The operating panel of a laboratory pump has a touch display and four real keys, because starting must work with wet gloves. Design the skin that covers both and keeps liquid out.

It lies in a recess of 142 × 81 mm, 1.5 mm deep. All positions are from the recess's centre, x across, y up the panel. The floor of the recess is a steel plate. The display's glass, 100.4 × 61.4 mm, lies in the middle, practically flush with the plate; its picture of 95 × 54 mm must stay free to see and touch.

Switches sit at x ±62, y ±12, in 12 mm holes of the plate. Their plungers are 3.5 mm across, stand 0.5 mm above the plate and move 0.25 mm at 1.6 N. The panel is wiped with 70% ethanol, and protection is IP31. Quantity: 2,000 a year.

Separate key caps would leave gaps for liquid, so one closed film goes over plate and switches, stuck down all round. Polyester stands ethanol and repeated flexing. The film is 0.3 mm thick; its keys are embossed hot over a flat tool, then window and outline are cut.

The outline of 141 × 80 mm leaves 0.5 mm to the edge of the recess. The window is 96 × 55 mm, so the film laps the glass by 2.2 mm at the sides and 3.2 mm above and below, and seals there. A window only as large as the picture, with corners rounded to 1 mm, would hide 0.4 mm of the picture's corners, and a film laid 0.25 mm off centre would hide as much of an edge. With 0.5 mm to spare all round and corners rounded to 0.5 mm, the whole picture stays free while the film lies up to 0.5 mm off centre in any direction.

Each key is raised by 0.5 mm, just as far as its plunger stands up, so the film touches the plunger without pressing it. The top is 10.5 mm across, to be felt through a glove. Its walls slope at 45 degrees to 11.5 mm at the foot, which stays inside the 12 mm hole and can give way.

The model, in FreeCAD:

```python
"""Overlay. A closed film over plate and switches, with four embossed keys."""

import FreeCAD as App
import Part
from FreeCAD import Vector

OVERLAY = (142, 81)
SCREEN = (95, 54)
KEY_X = 62
KEY_Y = 12
SKIN, PILLOW = 0.3, (10.5, 0.5)  # the overlay's film, and the top and height of a key embossed in it
KEYS = [(s * KEY_X, t * KEY_Y) for s in (1, -1) for t in (1, -1)]


def rounded_sheet(length, width, radius):
    """A sheet as thick as the film, centred on the origin, with rounded corners."""
    box = Part.makeBox(length, width, SKIN, Vector(-length / 2, -width / 2, 0))
    corners = [e for e in box.Edges if abs(e.CenterOfMass.z - SKIN / 2) < 1e-6]
    return box.makeFillet(radius, corners)


top, high = PILLOW
overlay = rounded_sheet(OVERLAY[0] - 1, OVERLAY[1] - 1, 2)
overlay = overlay.cut(rounded_sheet(SCREEN[0] + 1, SCREEN[1] + 1, 0.5))  # clears the picture by 0.5 all round

pillows = [Part.makeCone(top / 2 + high, top / 2, high, Vector(x, y, SKIN)) for x, y in KEYS]
hollows = [Part.makeCone(top / 2 + high, top / 2, high, Vector(x, y, 0)) for x, y in KEYS]
overlay = overlay.multiFuse(pillows).removeSplitter()
overlay = overlay.cut(hollows).removeSplitter()

result = overlay
Part.show(result)
```
